Design the seat on which a sliding plate clip rests, rocks and clicks. Datum: the axis of a 4.0 mm screw shank, at the clip's underside; "in" is toward the plate.

Below is a post with a flat top of 4.4 mm radius, which turns under the seat when the height is set. The seat itself must not turn; fork lugs stand 18.6 mm apart. Above is a steel clip, 18 mm wide. Its 4.4 mm slot reaches from 5.9 mm in to 2.0 mm out when shut, and the clip slides out 3.8 mm.

A spring presses the clip down on the axis with 14 N. The plate's flange has its edge 6.6 mm in and its top 0.4 mm above the datum, and must get at least 5 N. On opening, the clip's tip, 8.2 mm in, must stand 0.8 mm or so above the datum when it leaves the flange.

Room: 6.2 mm inward, 1.5 mm between post and clip. 1,600 a year, dry running, ethanol wipes.

Dry sliding on steel above and below suggests acetal. I mill it from 2 mm sheet in one set-up: 1.3 mm of body plus a 0.7 mm nose.

The clip rocks over the outer edge, so that edge sets the force. At 4.3 mm from the axis the flange gets 14 x 4.3 / (4.3 + 6.6) = 5.5 N. At 3 mm it would get 4.4 N, too little; beyond 4.4 mm the post no longer supports the edge.

The nose is a cone, 3.4 mm across, 4.1 mm inward. Shut, it stands in the slot, its foot 0.1 mm short of the slot's end. When the clip is pulled, that end climbs the 30° flank and the tip rises to about 0.9 mm above the seat. Pushed home, the clip drops over the nose and clicks.

The inner edge is at 6 mm, enough to carry the cone and still clear of the plate. The width of 18.2 mm keeps the shoe square in its fork, and the bore is 4.2 mm.

The model, in OpenSCAD:

```openscad
// Shoe. The clip's acetal seat, kept from turning by the fork. The origin is on the sliding face; the nose points to -x.

$fn = 96;

SHOE_W = 18.2;
SHOE_T = 1.3;
SHOE_TOE = 6;
HEEL = 4.3;
SHOE_R = 0.5;
SHOE_BORE = 4.2;
NOSE_X = 4.1;
NOSE_D = 3.4;
NOSE_H = 0.7;
NOSE_ANGLE = 30;
eps = 0.01;

module plate() {
    translate([0, 0, -SHOE_T])
        linear_extrude(SHOE_T)
            difference() {
                translate([(HEEL - SHOE_TOE) / 2, 0])
                    offset(r = SHOE_R)
                        square([SHOE_TOE + HEEL - 2 * SHOE_R, SHOE_W - 2 * SHOE_R], center = true);
                circle(d = SHOE_BORE);
            }
}

// A cone on the sliding face, with a short root sunk into the plate
module nose() {
    top_r = NOSE_D / 2 - NOSE_H / tan(NOSE_ANGLE);
    rotate_extrude()
        polygon([
            [0, -eps],
            [NOSE_D / 2, -eps],
            [NOSE_D / 2, 0],
            [top_r, NOSE_H],
            [0, NOSE_H]
        ]);
}

union() {
    plate();
    translate([-NOSE_X, 0, 0]) nose();
}
```
